Twenty times a year we need a removable clamp that holds one soft finger in a gripper's body. It goes on a flat sloping face with two M2.5 threads 21.5 mm apart; take that face and the screw line as datums. The face ends 2.9 mm above the line. From 6 to 12 mm below the line lies the finger's root block, stiff rubber (8.21 MPa), 16.5 mm wide, 12.7 mm high and 1.4 mm proud of the face. It must be gripped against 0.03 N m and backed at its upper end. An air adapter runs up from that end, its axis 5.6 mm under the face, in a slot 13.5 mm wide and 6 mm deep, the floor hollowed for its inner half. It has two 9.4 mm collars, each 1.5 mm thick, with a 3 mm groove between them and a 6.5 mm neck. A pull on the hose must stop at the clamp. The finger's first chamber begins where the block ends. Use is indoors.

The plate works as a lever: screws in the middle, rubber below, a toe above. A foot and toe hold it 1 mm off the face, so the block, 1.4 mm proud, is squeezed by 0.4 mm. I estimate 40 N. Just below the tongue the 26.5 x 2.5 mm section then sees 40 x 2.75 / 27.6 = 4 MPa.

PLA carries that. The plate prints solid, lying on its outer face, so the bending runs along the layers. The 2.7 mm screw holes are drilled to size.

The toe is 22.5 mm wide and reaches 2.5 mm above the screw line, as far as the face allows with some margin. A 13 mm tongue drops 5.2 mm into the slot, and its end backs the rubber block. A half-round saddle in it clears the collars, and a fork with a 7 mm opening enters the groove to stop the adapter. The fork's upper flank slopes, which leads it in. The lower edge is bevelled, and the bevel prints on a little support.

CAD program (build123d, mm):

```python
"""Clamp plate. X runs down the finger from the middle of its first chamber, and the screw line is at X = -16.5.
z = 0 is the plate's outer face, the body's sloping face is at z = -3.5, and the tongue points to -z.
Below, the skirt is that sloping face, the sleeve is the finger's root block, the inserts hold the M2.5 threads,
and the seat is where the finger's gripping face lies in the body."""

from build123d import *

STRIP_T = 1.5
CHAMBER_L = 9
INLET_Y = 7.2
ROOT_X = -CHAMBER_L / 2
SLEEVE_L = 4 * STRIP_T
BODY = 62
HOLDER_H = 28.5
LEAN = 26  # of the skirt and of the finger seats
SEAT_R, SEAT_Z = 28, 5.5  # under the middle of the first chamber
FIT, LEAD_IN = 0.25, 0.4  # play a side, and chamfer, where pieces go together
SEAT = Plane((SEAT_R, 0, SEAT_Z), x_dir=Vector(0, 0, -1).rotate(Axis.Y, -LEAN), z_dir=(0, -1, 0))
SKIRT_Y = SEAT.to_local_coords(Vector(BODY / 2, 0, HOLDER_H)).Y
PLATE_W, PLATE_L, PLATE_T = 26.5, 14, 2.5
PLATE_X, PLATE_GAP = -19, 1  # upper edge, and gap to the skirt
PLATE_R, BEVEL_L, BEVEL_T = 1, 4, 1.8
CLAMP_SPAN, CLAMP_X, CLAMP_HOLE = 21.5, -16.5, 2.7
FOOT_L, FOOT_W = 6, 18  # the foot bears on the skirt between the screws
TOE_L, TOE_W = 2.5, 22.5  # its toe bears above them, on the skirt and on the rims of the inserts
TONGUE_W = 13
SADDLE_D, SADDLE_GAP, FORK_D = 9.8, 0.8, 7
PLATE_Y = SKIRT_Y + PLATE_GAP
COLLAR_L = 1.5
GROOVE_L = 3
COLLAR_X = ROOT_X - SLEEVE_L
UP = (Align.CENTER, Align.CENTER, Align.MIN)
DOWN = (Align.CENTER, Align.CENTER, Align.MAX)
ADAPTER = Pos(COLLAR_X, INLET_Y) * Rot(0, -90, 0)
PLATE = Pos(0, PLATE_Y + PLATE_T) * Rot(-90, 0, 0)

lower_edge, from_upper_edge = PLATE_X + PLATE_L, (Align.MIN, Align.CENTER)
with BuildPart() as plate:
    with BuildSketch():
        with Locations((PLATE_X, 0)):
            RectangleRounded(PLATE_L, PLATE_W, PLATE_R, align=from_upper_edge)
    extrude(amount=-PLATE_T)
    with BuildSketch(Plane.XZ):
        Polygon((lower_edge, 0), (lower_edge - BEVEL_L, 0), (lower_edge, -BEVEL_T), align=None)
    extrude(amount=PLATE_W, both=True, mode=Mode.SUBTRACT)

    # Foot and toe; the toe ends on the screw line and 0.5 outside the screws' axes, so in the gap their shanks are bare below and on the outer side
    with BuildSketch(Plane.XY.offset(-PLATE_T)):
        with Locations((PLATE_X, 0)):
            Rectangle(FOOT_L, FOOT_W, align=from_upper_edge)
            Rectangle(TOE_L, TOE_W, align=from_upper_edge)
    extrude(amount=-PLATE_GAP)
    with Locations((CLAMP_X, -CLAMP_SPAN / 2), (CLAMP_X, CLAMP_SPAN / 2)):
        Hole(CLAMP_HOLE / 2)

    # Tongue, eased where it enters the slot and passes the sleeve
    with BuildSketch(Plane.XY.offset(-PLATE_T)):
        with Locations((PLATE_X, 0)):
            Rectangle(COLLAR_X - PLATE_X, TONGUE_W, align=from_upper_edge)
    extrude(amount=INLET_Y + SADDLE_GAP / 2 - PLATE_Y)
    chamfer(plate.faces().sort_by(Axis.Z)[0].edges().sort_by(Axis.X)[1:], LEAD_IN)

    # Outer half of the saddle, with the fork between the collars; its upper flank slopes and leads it in
    with Locations(PLATE.inverse() * ADAPTER):
        Cylinder(FORK_D / 2, PLATE_L, align=UP, mode=Mode.SUBTRACT)
        Cylinder(SADDLE_D / 2, COLLAR_L + FIT, align=UP, mode=Mode.SUBTRACT)
        with Locations((0, 0, COLLAR_L + GROOVE_L)):
            Cone(FORK_D / 2, SADDLE_D / 2, (SADDLE_D - FORK_D) / 2, align=DOWN, mode=Mode.SUBTRACT)
            Cylinder(SADDLE_D / 2, PLATE_L, align=UP, mode=Mode.SUBTRACT)

result = plate.part
```
